This part lets a long suction plate turn by hand through 90 degrees under its carrier, float 5 mm and rock slightly, with 1.8 kN of stone below it. The carrier also tilts the gripped stone upright: the 1.8 kN then pulls across the pin, and the middle of the thickest stone, 80 mm, lies 57 mm from the part's underside. From the carrier's flange a 39.5 mm pin comes down 12 mm and ends in a screwed-on washer, 56 mm across and 8 mm thick; on a 70 mm radius, a 10 mm locking pin and, opposite, an M8 stop screw both reach 12 mm below the flange, and a wave spring, 76 mm outside and 66 mm inside, pushes down between flange and part: it stands 8 mm high with the plate hanging and closes to 3 mm when the plate floats up. Underneath, a 180 mm wide steel plate with a 58 mm opening is held by four M6 screws on a 104 mm circle. It must not seize in wet grit; 400 a year.

I turn a disc from 6061 aluminium, 165 mm across and 15 mm thick, and hard-anodise it against wear by steel and grit.

The bore is 40 mm on a 39.5 mm pin, and the play lets the plate rock. From below, a recess of 58 mm, 8 mm deep, takes the washer, which dips into the suction plate's opening only when the plate floats up. The 7 mm land left above it carries the load: 1,800 N / (π x 56 x 7 mm) is 1.5 MPa of shear. On the 12 mm pin it leaves exactly 5 mm of float.

Upright, the stone presses the bore on the pin with 1,800 N / (39.5 x 6.5 mm) = 7 MPa. It also tips the disc with 1,800 N x 68 mm = 122 N m, which the washer's edge and the disc's far rim, 110 mm apart, take with 1.1 kN each. Part of the way up, the stone still hangs on the washer as well, and the edge takes the most at about 40 degrees: (1,800 N x cos 40° x 82.5 mm + 1,800 N x sin 40° x 68 mm) / 110 mm = 1.75 kN. The thinnest section there is the 5 mm between the recess and the spring's groove. Even if only 20 mm of the washer's edge bears, it sees 17.5 MPa of shear and 52.5 MPa of bending; 6061-T6 yields at about 240 MPa.

A groove on top, 64 to 78 mm across and 3 mm deep, centres the spring, gives it its 8 mm with the plate hanging, and takes it in, closed to 3 mm, when the plate floats up. Two 11 mm holes, a quarter turn apart, take the locking pin. An arc slot 9 mm wide meets the stop screw at 0 and at 90 degrees, so the pin always finds its hole. Four M6 threads take the plate.

The model, in build123d:

```python
"""Swivel hub. Z points up; the origin is the middle of the underside, 20 mm below the carrier's flange when the plate hangs."""

from functools import cache
from math import cos, degrees, radians, sin
from build123d import *

INDEX_D = 11
LOCK_R = 70
HUB_D, HUB_T = 165, 15
KING_D = 40
HUB_RECESS_D = 58
RETAINER_T = 8
HUB_SCREW_R, SPRING_SEAT, SPRING_SEAT_DEPTH, STOP_SLOT_W = 52, (64, 78), 3, 9
BASE = (Align.CENTER, Align.CENTER, Align.MIN)
Z = Vector(0, 0, 1)
CUT = Mode.SUBTRACT


def rod(d, z0, z1, mode=Mode.ADD):
    with Locations((0, 0, z0)):
        Cylinder(d / 2, z1 - z0, align=BASE, mode=mode)


def holes(d, spots, z0, z1):
    with Locations(*spots):
        rod(d, z0, z1, CUT)


def polar(r, count, start=0):
    return [(r * cos(radians(start + 360 * k / count)), r * sin(radians(start + 360 * k / count))) for k in range(count)]


def half_section(points):
    with BuildSketch(Plane.XZ) as sketch:
        with BuildLine():
            Polyline(*points, close=True)
        make_face()
    return sketch.sketch


STOP_SLOT_TRIM = degrees((STOP_SLOT_W - 8) / 2 / LOCK_R)  # the slot's ends touch the M8 stop screw at 0 and 90 degrees
HUB_LOCKS = [(0, -LOCK_R), (-LOCK_R, 0)]


@cache
def make_swivel_hub():
    r, b, e, c = HUB_D / 2, KING_D / 2, HUB_RECESS_D / 2, 0.5
    with BuildPart() as part:
        revolve(half_section([(e, 0), (r, 0), (r, HUB_T - 2 * c), (r - 2 * c, HUB_T), (b + c, HUB_T), (b, HUB_T - c), (b, RETAINER_T), (e, RETAINER_T)]), Axis.Z)
        with BuildSketch(Plane.XY.offset(HUB_T)):
            Circle(SPRING_SEAT[1] / 2)
            Circle(SPRING_SEAT[0] / 2, mode=CUT)
        extrude(amount=-SPRING_SEAT_DEPTH, mode=CUT)
        with BuildSketch():
            with BuildLine(mode=Mode.PRIVATE):
                path = CenterArc((0, 0), LOCK_R, STOP_SLOT_TRIM, 90 - 2 * STOP_SLOT_TRIM)
            SlotArc(path, STOP_SLOT_W)
        extrude(amount=HUB_T, dir=Z, mode=CUT)
        holes(INDEX_D, HUB_LOCKS, 0, HUB_T)
        holes(6, polar(HUB_SCREW_R, 4, 45), 0, HUB_T)
    return part.part


result = make_swivel_hub()
```
